This part hangs a safety laser scanner, head down, at the end of a driverless vehicle.

- Datum: outer face of the chassis end wall, vehicle centreline, floor.
- End wall: top edge 155 mm above the floor; M5 threads 54 mm to each side, at heights of 127 and 145 mm.
- Scanner: 0.67 kg; mounting face 210 mm above the floor, centre 34 mm in front of the wall's face. Four M4 threads on 30 mm (fore-aft) x 56 mm.
- Scanner body: 80 x 80 mm and 50 mm deep, so it reaches 6 mm back over the wall. Below it is a round window, 64 mm across.
- Room: bracket and scanner head pass an opening in the housing's floor, 155 mm up. It runs from 20 mm behind the wall's face to 70 mm in front, and 70 mm to each side.
- Shocks of 5 g from floor joints.
- 40 needed a year.

The awkward point is that the scanner's body reaches back over the wall, just where a plain angle would have its upright. I keep the angle but cut its middle away: an 84 mm gap leaves 2 mm on each side of the body, and two 24 mm legs run down to the wall's screws. At 132 mm overall width the bracket has 4 mm to each side in the housing's opening.

It is 3 mm S235, laser cut with one bend, then powder coated. At 5 g the scanner pulls with 33 N at 34 mm, or 1.1 N m. Two legs of 24 x 3 mm see about 16 MPa, far below the 235 MPa at which S235 yields. Over the 66 mm from the upper screws to the top plate they tilt by about 0.2 degrees in such a shock, and by 0.04 degrees under the scanner's weight alone, so the scanner stays steady.

The gap runs on through the bend into the top plate, which clears the body's rear edge. The top plate lies over the scanner's mounting face, and its M4 screws go in from above.

The model, in build123d:

```python
"""Scanner bracket. The scanner hangs between its two legs.

x is measured from the vehicle's middle: the end wall's outer face lies at x = -470, and -x points out from it.
y = 0 is the centreline and z = 0 the floor.
"""

from itertools import pairwise
from build123d import *

CLEAR = {3: 3.4, 4: 4.5, 5: 5.5, 6: 6.6, 8: 9, 10: 11}  # ISO 273 medium
BEND_R = {1: 1, 1.5: 1.5, 2: 2, 3: 4, 4: 5}  # inside radius for each sheet thickness
WALL = 3
CORE_X = 470
SCANNER_X = 504
SCANNER_TOP = 210
SCANNER_BODY = (80, 80, 50)
SCANNER_HOLES = (30, 56)
SCANNER_BRACKET_Y, SCANNER_BRACKET_SCREWS = 66, [(y, z) for y in (-54, 54) for z in (127, 145)]


def level(z):
    """Sketch in x and y; the normal points up."""
    return Plane.XY.offset(z)


def across(x):
    """Sketch in y and z; the normal is +x."""
    return Plane.YZ.offset(x)


def along(y):
    """Sketch in x and z; the normal is -y."""
    return Plane.XZ.offset(-y)


def grid(width, height, u=0, v=0):
    return [(u + i * width / 2, v + j * height / 2) for i in (-1, 1) for j in (-1, 1)]


def rect(plane, u0, u1, v0, v1, r=0):
    """A rectangle between its limits, with corners of radius r."""
    with BuildSketch(plane) as sketch:
        with Locations(((u0 + u1) / 2, (v0 + v1) / 2)):
            RectangleRounded(u1 - u0, v1 - v0, r) if r else Rectangle(u1 - u0, v1 - v0)
    return sketch.sketch


def outline(plane, corners):
    """A polygon; a corner (u, v, r) is rounded."""
    if sum(a[0] * b[1] - a[1] * b[0] for a, b in pairwise([*corners, corners[0]])) < 0:
        corners = corners[::-1]
    with BuildSketch(plane) as sketch:
        Polygon(*(c[:2] for c in corners), align=None)
        for u, v, r in (c for c in corners if len(c) == 3):
            fillet(sketch.vertices().sort_by_distance((u, v, 0))[0], r)
    return sketch.sketch


def folded(plane, line, t):
    """Section of a bent sheet: the metal lies left of the line, and each corner is a bend."""
    path = [Vector(p) for p in line]
    lefts = [(b - a).normalized().rotate(Axis.Z, 90) for a, b in pairwise(path)]
    this, other = [line[0]], [tuple(path[0] + lefts[0] * t)[:2]]
    for p, (a, b) in zip(path[1:-1], pairwise(lefts)):
        q, outer = p + (a + b) * (t / (1 + a.dot(b))), a.cross(b).Z > 0
        this.append((p.X, p.Y, BEND_R[t] + t * outer))
        other.append((q.X, q.Y, BEND_R[t] + t * (not outer)))
    return outline(plane, [*this, line[-1], tuple(path[-1] + lefts[-1] * t)[:2], *other[::-1]])


def drill(plane, spots, d, depth):
    """Holes at the spots of a plane, reaching depth to both sides of it."""
    with Locations(plane), Locations(*spots):
        Hole(d / 2, depth)


SCANNER_SCREWS = grid(*SCANNER_HOLES, -SCANNER_X)

x, gap, low = -CORE_X - WALL, SCANNER_BODY[1] / 2 + 2, SCANNER_BRACKET_SCREWS[0][1] - 10
with BuildPart() as part:
    extrude(folded(along(0), [(-CORE_X, low), (-CORE_X, SCANNER_TOP + WALL), (-SCANNER_X - 25, SCANNER_TOP + WALL)], WALL), SCANNER_BRACKET_Y, both=True)
    extrude(rect(level(low), x - 7, 10 - CORE_X, -gap, gap, 2), SCANNER_TOP, mode=Mode.SUBTRACT)
    drill(across(x), SCANNER_BRACKET_SCREWS, CLEAR[5], WALL)
    drill(level(SCANNER_TOP), SCANNER_SCREWS, CLEAR[4], WALL)

result = part.part
```
